- One sheet of a servo motor's rotor core. The stack is 110 mm long, carries surface magnets and passes their torque to the shaft.
- 220 sheets a motor, 1,320,000 a year.
- Magnets: eight poles in arc tiles with an inner radius of 37.55 mm, glued on with a 0.05 mm layer. Each pole sends about 2.5 mWb into the core, which divides to both sides.
- Shaft: seat 36.09 mm, with a keyway 6.2 mm wide whose floor is 15.8 mm from the axis.
- The stack passes 48 N m at peak, at 2000 rpm, and must not loosen when hot.

At this number only a progressive die makes sense, and it works well on 0.5 mm electrical steel, M400-50A. The strip's coating insulates each sheet from the next.

The outside is 75 mm, which leaves the 0.05 mm for glue under the magnets. The bore is 36 mm, 0 to 0.07 over, so every sheet is at least 0.02 mm tight on the seat.

I don't rely on that grip for torque. A tongue 6 mm wide reaches 2 mm into the keyway, with 0.1 mm of play at each side and 0.2 below. At 48 N m the tongues together carry 2.8 kN over 110 mm, about 19 MPa on their flat flanks.

The sheet also has four 5 mm holes at radius 28. Beside one, 14.5 mm of steel is left for half a pole's flux: 1.25 mWb / (14.5 × 110 mm²) = 0.8 T, far from saturation.

The model, in CadQuery:

```python
"""Rotor lamination."""

from math import cos, radians, sin
import cadquery as cq

SHEET = 0.5
CORE_D = 75
CORE_BORE = 36
TONGUE_W = 6
TONGUE_H = 2
CORE_HOLE = 5
CORE_HOLE_CIRCLE = 28


def polar(r, angle):
    return r * cos(radians(angle)), r * sin(radians(angle))


CORE_HOLES = [polar(CORE_HOLE_CIRCLE, 45 + 90 * k) for k in range(4)]

tongue = (
    cq.Workplane("XY", origin=(0, CORE_BORE / 2, 0))
    .rect(TONGUE_W, 2 * TONGUE_H)
    .extrude(SHEET)
    .edges("|Z")
    .fillet(0.4)
)

lamination = (
    cq.Workplane("XY")
    .circle(CORE_D / 2)
    .circle(CORE_BORE / 2)
    .pushPoints(CORE_HOLES)
    .circle(CORE_HOLE / 2)
    .extrude(SHEET)
    .union(tongue)
)

result = lamination
```
